- A 3 mm video cable leaves a floating foam ball through a 4 mm hole and is knotted inside. Pulled from the bank, it snatches with 20 N.
- The knot alone would dig into the wall. Design what goes between them.
- The wall's inside is a hollow sphere of 105 mm radius, square to the hole. Its foam crushes at 0.1 MPa; use no more than half of that.
- Sealant will be spread under and over the part, and the cable is threaded through before the knot is tied.
- It may get wet if the sealant leaks.
- Quantity: one.

Half the crushing stress is 0.05 MPa, so 20 N needs at least 400 mm² of foam. A disc of 25 mm with a 4 mm hole offers 478 mm², which brings the pressure to 0.04 MPa.

I keep it flat. On a 105 mm hollow a 25 mm disc stands 0.75 mm further off in the middle than at its edge, and the sealant fills that gap and spreads the load. A dished disc would need forming for no gain.

The hole matches the one in the wall, so the cable runs straight through both. PVC sheet, 2 mm thick, doesn't mind water. It is routed, hole first, while the sheet still holds the disc.

CAD program (CadQuery, mm):

```python
"""Knot washer."""

import cadquery as cq

CABLE_PORT_D = 4
WASHER_D = 25
WASHER_T = 2

result = (
    cq.Workplane("XY")
    .circle(WASHER_D / 2)
    .circle(CABLE_PORT_D / 2)
    .extrude(WASHER_T)
)
```
